One upright shaft turns a lid, a cam, a ledge and a floor gate together, by hand, through 135°. Heights are from its middle.

Two acetal sleeves of 20 mm bore guide it, from +66 to +165 mm and from −36 to −164 mm. They run dry and swell a little in a hot wash.

The lid's underside is at +165 mm and the gate's top at −165 mm. Each is 8 mm thick, with a pocket 22 × 12 mm and 4 mm deep facing the shaft, and a 6.6 mm hole through the middle. Cam and ledge hub are bored 20 mm and are held by 5 mm spring pins at +46.5 and −13 mm. The pins run across the pockets' 12 mm side.

Worst loads: 15 N m from the handle against the cam's stop, and 250 N down on the lid or the gate, up to 122 mm from the axis. The shaft goes in last, from above, through everything except lid and gate. We build five a year.

Since the shaft is threaded through sleeves, cam and hub at assembly, it has one diameter throughout and no shoulders. It is 304 bright bar, faced and tapped, with flats and pin holes milled, then ground to 19.8 mm. The 0.2 mm of play leaves the sleeves room to swell.

It is 338 mm long, so both ends bottom in the pockets and set the distance between lid and gate. Flats 11.9 mm apart and 5 mm long fit the 12 mm pockets and carry the torque. Over the 4 mm engaged, 15 N m gives 6 × 15,000 / (4 × 15.8²) = 90 MPa before the corner chamfers, acceptable on 304.

An M6 thread 15 mm deep in each end holds lid and gate. On the gate, 250 N at 122 mm is 30.5 N m. It pries about the shaft's edge, 9.4 mm from the screw, and pulls it with about 3.5 kN. The same moment bends the full shaft to only 40 MPa. Two 5 mm cross holes take the pins, square to the flats.

The part in build123d (millimetres):

```python
"""Pivot shaft."""

from build123d import *

PITCH = {3: 0.5, 4: 0.7, 5: 0.8, 6: 1, 8: 1.25, 10: 1.5, 12: 1.75}
LEAD_IN = 0.5
BLOCK_UPS = (-46, 76)
BLOCK_T = 20
REST_T = 3
REST_UP = -27.5
HUB_PIN_UP = 13
HUB_UP = REST_UP + REST_T / 2
GATE_UP = 165
SHAFT_D, SHAFT_AF, TENON_L, SHAFT_THREAD = 19.8, 11.9, 5, 15
POCKET_DEPTH = 4
SHAFT_END = GATE_UP + POCKET_DEPTH
SLEEVE_D = 30
END_PLAY = 1
TABLE_UP = BLOCK_UPS[1] - BLOCK_T / 2
CAM_H = 30
CAM_UP = TABLE_UP - END_PLAY - CAM_H
CAM_PIN_D = 5
CAM_PIN_UP = 11.5
ON = (Align.CENTER, Align.CENTER, Align.MIN)
Y = Vector(0, 1, 0)
Z = Vector(0, 0, 1)


def pegs(points, way, d, length, mode=Mode.ADD):
    """Round bosses that start at the points and run along way."""
    with Locations(*[Plane(p, z_dir=way).location for p in points]):
        Cylinder(d / 2, length, align=ON, mode=mode)


def holes(points, way, d, depth):
    pegs(points, way, d, depth, Mode.SUBTRACT)


def tapped(points, way, d, depth, pitches=3):
    """Blind threads, with the core drilled some pitches deeper."""
    holes(points, way, d, depth)
    holes(points, way, d - PITCH[d], depth + pitches * PITCH[d])


def rims(part, d):
    return part.edges().filter_by(GeomType.CIRCLE).filter_by(lambda e: abs(2 * e.radius - d) < 1e-4)


PIN_UPS = (CAM_UP + CAM_PIN_UP, HUB_UP + HUB_PIN_UP)

with BuildPart() as p:
    Cylinder(SHAFT_D / 2, 2 * SHAFT_END)
    chamfer(rims(p, SHAFT_D), LEAD_IN)
    with Locations([(0, a * SHAFT_AF, b * SHAFT_END) for a in (-1, 1) for b in (-1, 1)]):
        Box(SLEEVE_D, SHAFT_AF, 2 * TENON_L, mode=Mode.SUBTRACT)
    for s in (-1, 1):
        tapped([(0, 0, s * SHAFT_END)], Z * -s, 6, SHAFT_THREAD)
    holes([(0, -SHAFT_D / 2, z) for z in PIN_UPS], Y, CAM_PIN_D, SHAFT_D)

result = p.part
```
